Ten pin hinges carry the flap and aileron of a drone's left wing, and this spar holds them and closes the wing's rear edge over a span of 1,655 mm. Measured from the hinge line, which sweeps forward by 5.6 degrees, the wing's outer faces are 8 mm above and below and open forward at 7 degrees on top and 3 below; the walls are 1.4 mm thick. The hinges' 3 mm stems reach 22 mm ahead of that line, the control surfaces' noses have a radius of 8 mm, a stalled servo can load the nearest hinge with 83 N, and 20 are needed a year.

The same section runs the whole length, so a sawn spruce strip does the job: light, straight and good to glue. It is cut to a slight wedge, 14.6 mm high at the rear and 16.7 mm at the front, which follows both walls and leaves 0.2 mm for glue.

It lies from 10 to 22 mm ahead of the hinge line. The rear face then clears the control surface's nose by 2 mm, and the front face is where the stems end, so each stem is bonded through the full 12 mm of wood. At 83 N the glue sees 83 / (3.14 x 3 x 12) = 0.7 MPa.

Ten holes of 3.1 mm take the stems, with over 5 mm of wood above and below. The ends are cut parallel to the ribs, not square to the swept strip.

The model, in CadQuery:

```python
"""Left rear spar."""

import math
import cadquery as cq

SKIN, CORE, LINER, RESIN = 0.2, 1, 0.1, 0.05
SANDWICH = SKIN + CORE + LINER + 2 * RESIN
BOND = 0.2
UNDERSIDE = 3  # slope of the flat rear underside
WING = dict(span=1655, hinge=(357, 196), nose=8, back=7, spar=(10, 22))
HINGE_HOLE = 3.1
FLAP = dict(hinges=(50, 275, 460, 680, 890))
AILERON = dict(hinges=(980, 1150, 1325, 1470, 1620))


def tan(degrees):
    return math.tan(math.radians(degrees))


def cos(degrees):
    return math.cos(math.radians(degrees))


def sweep_of(panel):
    return math.degrees(math.atan2(panel["hinge"][0] - panel["hinge"][1], panel["span"]))


def end_point(panel, x, y):
    """Where the end plane at span x crosses the given y, in the frame of the hinge line."""
    sweep = sweep_of(panel)
    return (x / cos(sweep) - y * tan(sweep), y)


def rear_spar_section(panel):
    height = lambda ahead, slope: panel["nose"] + ahead * tan(slope) / cos(sweep_of(panel)) - SANDWICH - BOND
    near, far = panel["spar"]
    return [(-far, -height(far, UNDERSIDE)), (-near, -height(near, UNDERSIDE)), (-near, height(near, panel["back"])), (-far, height(far, panel["back"]))]


panel = WING

# plan outline with the slanted ends, wider than the spar
outline = [end_point(panel, x, y) for x, y in ((0, -30), (panel["span"], -30), (panel["span"], 0), (0, 0))]
plan = cq.Workplane("XY").polyline(outline).close().extrude(20, both=True)

holes = (
    cq.Workplane("XZ")
    .pushPoints([(x, 0) for x in FLAP["hinges"] + AILERON["hinges"]])
    .circle(HINGE_HOLE / 2)
    .extrude(30)
)

result = (
    cq.Workplane("YZ")
    .workplane(offset=-20)
    .polyline(rear_spar_section(panel))
    .close()
    .extrude(panel["span"] + 60)
    .intersect(plan)
    .cut(holes)
)
```
